This stop limits how far a dispenser's sleeve can be lifted, and so sets the dose. Millimetres: reach from the pump's axis, height from the dose mark.
- Fixed stop ring: Ø28, on a Ø20.5 jacket. The stop's top, at height 9.5, strikes its underside with 60 N.
- Track: V-grooves from reach 14.7 to 15.45, pitch 1.263, one on the mark; band 10.2 wide, ending 5 below the lowest mark. Slot 2.2 wide, open above.
- Sleeve wall: reach 16.5 to 18.5, slot 4.7 wide.
- Pointer: hole Ø4.7, outer face at reach 22.
- Knob: thread 4.5 × 1.25, from there to reach 32. Loosening it lets the stop move 0.94 inward.
- Leaf spring: back at reach 13.2, flat 7.6 high, 13.8 wide; cross bar 1.1 high, 2.95 below the mark.
- Steam at 121 °C.
- 20,000 a year.

The stop takes a blow at one end and a steady clamping pull at the other, both after steaming, so it is moulded in glass-filled PP.

Four pointed teeth share the blow. Their flanks turn 60 N into a pull of 60 × 0.63 / 0.75 = 50 N on the stud. With a thread core of about 3 mm, that adds 50 / 7 = 7 MPa.

The back lies at reach 11.5. This gives up to 2.5 mm of overlap under the stop ring, yet leaves 0.3 mm to the jacket when the stop has moved 0.94 mm inward.

The track's slot is only 2.2 mm wide, so a 2 mm blade passes through it and the 4.5 mm stud begins beyond. The stud runs 9 mm into the knob.

Wings 14 mm wide support the leaf spring, and a slot takes its bar. The mould parts along the stud's middle, so the teeth need no slide.

CAD program (build123d, mm):

```python
"""Volume stop. Its top meets the stop ring; its teeth enter the track, and its blade and stud pass through to the knob."""

from math import pi
from build123d import *

WALL = 2
PLAY = 0.2
BORE = 14.2
PER_ML = 1000 / (pi * BORE ** 2 / 4)
STEP_ML = 0.2
STOP_UP = 9.5
FLAT_AT = 18.5
TRACK_W = 14
TRACK_SLOT = 2.2
TRACK_FACE = 14.6
TOOTH, TOOTH_PITCH, CREST, STOP_BACK, STOP_W, STOP_DOWN = 0.75, STEP_ML * PER_ML, 14.7, 11.5, 9.8, 4.8
LEAF_SEAT = 13.2
LEAF_BAR = -2.95
LEAF_BAR_W = 1.1
LEAF_FLAT = 7.6
STUD_D, STUD_PITCH, STUD_END, KNOB_TURN = 4.5, 1.25, 31, 270
RELEASE = STUD_PITCH * KNOB_TURN / 360
SIDE = Plane((0, 0, 0), x_dir=(0, -1, 0), z_dir=(-1, 0, 0))  # sketches in (reach, height)


def upright(reach=0):
    """Sketch plane (radius, height) about an upright axis."""
    return Plane.XZ.offset(reach)


def level(height=0):
    """Sketch plane (radius, reach) about the stud's axis, which runs along the reach."""
    return Plane((0, 0, height), x_dir=(1, 0, 0), z_dir=(0, 0, -1))


def sketch(plane, *corners):
    """A face through corners (u, v), or (u, v, radius) where they are rounded."""
    with BuildSketch(plane) as face:
        Polygon(*[c[:2] for c in corners], align=None)
        for u, v, radius in (c for c in corners if len(c) == 3):
            fillet(face.vertices().sort_by_distance((u, v, 0))[0], radius)
    return face.sketch


def spin(*corners, on=upright(), mode=Mode.ADD):
    """Revolves a half section."""
    return revolve(sketch(on, *corners), Axis(on.origin, on.y_dir), mode=mode)


def teeth(first, count, width):
    """A row of pointed teeth: as the knob is tightened, their flanks draw the stop onto the nearest step."""
    edge = [(CREST + TOOTH * (k % 2), first + (k - 1) * TOOTH_PITCH / 2) for k in range(2 * count + 1)]
    return extrude(sketch(SIDE, *edge, (LEAF_SEAT, edge[-1][1]), (LEAF_SEAT, edge[0][1])), width / 2, both=True, mode=Mode.PRIVATE)


root, r, bar = FLAT_AT - WALL + RELEASE + PLAY, STUD_D / 2, (LEAF_BAR_W + PLAY) / 2
with BuildPart() as p:
    extrude(sketch(SIDE, (STOP_BACK, -STOP_DOWN), (CREST, -STOP_DOWN), (CREST, LEAF_BAR - bar), (LEAF_SEAT, LEAF_BAR - bar), (LEAF_SEAT, LEAF_BAR + bar),
                   (CREST, LEAF_BAR + bar), (CREST, STOP_UP), (STOP_BACK, STOP_UP)), STOP_W / 2, both=True)
    with Locations((0, -STOP_BACK, 0)):  # seat of the spring
        Box(TRACK_W, LEAF_SEAT - STOP_BACK, LEAF_FLAT + 1, align=(Align.CENTER, Align.MAX, Align.CENTER))
    add(teeth(-TOOTH_PITCH, 4, STOP_W))
    extrude(sketch(SIDE, (TRACK_FACE, -r), (root + 0.7, -r), (root + 0.7, STOP_UP), (TRACK_FACE, STOP_UP)), (TRACK_SLOT - PLAY) / 2, both=True)
    spin((0, root), (r, root + 0.1), (r, STUD_END - 0.4), (r - 0.4, STUD_END), (0, STUD_END), on=level())

result = p.part
```
